Eight thousand of these are needed a year, four for each trestle of a desk. Heights are from the floor and distances from the trestle's upright middle plane: the leg's centre line runs from 17 mm out, under a level rail at 642 mm, to 141 mm out, on a foot pad that is 2 mm thick. The pad's stem goes 16 mm up into the leg, and measures 17.6 mm square over soft ribs that want 0.3 mm of squeeze on each side. Two level crossbars, 20 mm square, butt against the leg's inner side, centred at 107 and 362 mm; the upper one brings down up to 185 N. The whole stand is dipped upright in treatment baths before the pads go in, so air and liquid must get out, through openings that don't show.

The two end points set a lean of 11 degrees. Both ends meet level faces, so both cuts are parallel, and one saw setting makes the leg: 652 mm along its centre line.

The foot pad wants a 17 mm square bore. Stock 20 x 20 x 1.5 mm tube in S235 has it, and offers the crossbars a face of their own width. The load hardly troubles it: at the lower crossbar, 185 N on a foot that stands 20.4 mm further out gives 185 x 20.4 / 637 mm³ = 6 MPa.

The open foot drains the leg. Three 5 mm holes, drilled in a jig, vent it, all in the inner wall: two are covered by the crossbars' ends and open into them, and the third is about 12 mm below the top, in the crotch between the legs.

The part in CadQuery (millimetres):

```python
"""Leg, drawn upright: z runs up its centre line from the middle of its foot, 2 mm above the floor, and -X is its inner side."""

from math import cos, radians, tan
import cadquery as cq

WALL = 1.5
CORNER_R = 2
RAIL_H = 20
SQUARE = 20  # legs and crossbars
DRAIN_D = 5  # vents for welding and plating; the stand hangs upright in the baths
VENT_DOWN = 10  # from the leg's top, along its centre line
UPPER_Z, LOWER_Z, BOTTOM_Z = 652, 382, 107
LEAN = 11
SOLE_T = 2
SLOPE = tan(radians(LEAN))
MIDDLE_Z = LOWER_Z - (RAIL_H + SQUARE) / 2
LEG_TOP_Z = UPPER_Z - RAIL_H / 2
LEG_L = (LEG_TOP_Z - SOLE_T) / cos(radians(LEAN))
LEG_VENTS = [(z - SOLE_T) / cos(radians(LEAN)) + SLOPE * SQUARE / 2 for z in (BOTTOM_Z, MIDDLE_Z)] + [LEG_L - VENT_DOWN]


def box_section(width, height, length):
    outer = cq.Workplane("XY").rect(width, height).extrude(length).edges("|Z").fillet(CORNER_R)
    inner = (
        cq.Workplane("XY")
        .rect(width - 2 * WALL, height - 2 * WALL)
        .extrude(length)
        .edges("|Z")
        .fillet(CORNER_R - WALL)
    )
    return outer.cut(inner)


def mitre(z):
    """A level line, as a leg sees it."""
    return [(-SQUARE, z + SLOPE * SQUARE), (SQUARE, z - SLOPE * SQUARE)]


between_mitres = (
    cq.Workplane("XZ")
    .polyline(mitre(0) + mitre(LEG_L)[::-1])
    .close()
    .extrude(SQUARE, both=True)
)
vents = (
    cq.Workplane("YZ")
    .pushPoints([(0, z) for z in LEG_VENTS])
    .circle(DRAIN_D / 2)
    .extrude(-SQUARE)
)
leg = (
    box_section(SQUARE, SQUARE, LEG_L + 2 * SQUARE)
    .translate((0, 0, -SQUARE))
    .intersect(between_mitres)
    .cut(vents)
)

result = leg
```
